- Service door in the side of a machine cabinet on building sites, opened by hand for the battery and electrics.
- Opening: 365 mm wide, 410 mm high, in 1.52 mm sheet. Depths below are from the sheet's outer face.
- Pivots: two vertical pins, 5 mm in diameter, 14 mm from the opening's rear edge and 8 mm deep. The faces they stand on are 408 mm apart; a 1 mm washer lies on the lower one.
- Latch: a bought quarter-turn type with a 19 mm shank, 40 mm from the front edge at mid-height. Its tongue turns 17.5 mm deep.
- Keeper: a flat face 16 mm deep, covering the front 18 mm of the opening at mid-height.
- A soft seal round the opening wipes on the door's sides. 300 a year.

A flat sheet would give the pins nothing to run in and the seal nothing to wipe on. A tray answers both. It is laser cut from 1.52 mm DC01 and folded on four sides, 361 × 406 mm outside, which leaves a 2 mm gap all round.

The flanges are 16 mm deep, so the front one lands on the keeper just as the door's face comes flush. The pins pass through 5.2 mm holes in the top and bottom flanges, halfway down their depth. These are drilled after folding, because bending would shift the two holes out of line.

When the door opens, its hinge edge swings inward. With the bend's rounded corner it sweeps 13.3 mm from the pins, inside the 14 mm available. The latch gets a 19.3 mm hole. The corners stay open, which saves welding but can let a little water in.

The part in CadQuery (millimetres):

```python
"""Door. Origin in the middle of its outer face; x toward the latch, z into the cabinet."""

import cadquery as cq

SKIN = 1.52
DOOR_Y, DOOR_Z, DOOR_GAP, DOOR_DEEP = (48, 413), (345, 755), 2, 16
DOOR_L, DOOR_H = DOOR_Y[1] - DOOR_Y[0] - 2 * DOOR_GAP, DOOR_Z[1] - DOOR_Z[0] - 2 * DOOR_GAP
DOOR_MID = (sum(DOOR_Y) / 2, sum(DOOR_Z) / 2)
HINGE_IN, HINGE_Y = 8, DOOR_Y[0] + DOOR_GAP + 12
LATCH_Y, LATCH_D = 373, 19
BASED = (True, True, False)


def folded(span, run, deep, t):
    """A bent sheet: t thick, span wide over its two flanges, with inside radius t."""
    inside = (
        cq.Workplane("XY", origin=(0, 0, t))
        .box(span - 2 * t, run, deep - t, centered=BASED)
        .edges("|Y and <Z")
        .fillet(t)
    )
    return (
        cq.Workplane("XY")
        .box(span, run, deep, centered=BASED)
        .edges("|Y and <Z")
        .fillet(2 * t)
        .cut(inside)
    )


def pan(length, width, deep, t):
    """A sheet on z = 0 with four flanges folded up; its corners stay open."""
    gap = 2 * t + 1
    sides = folded(length, width - 2 * gap, deep, t)
    ends = folded(width, length - 2 * gap, deep, t).rotate((0, 0, 0), (0, 0, 1), 90)
    return sides.union(ends)


hinge_bore = (
    cq.Workplane("XZ", origin=(HINGE_Y - DOOR_MID[0], 0, HINGE_IN))
    .circle(5.2 / 2)
    .extrude(DOOR_H / 2, both=True)
)
latch_bore = (
    cq.Workplane("XY", origin=(LATCH_Y - DOOR_MID[0], 0, 0))
    .circle((LATCH_D + 0.3) / 2)
    .extrude(SKIN)
)

door = pan(DOOR_L, DOOR_H, DOOR_DEEP, SKIN).cut(hinge_bore).cut(latch_bore)

result = door
```
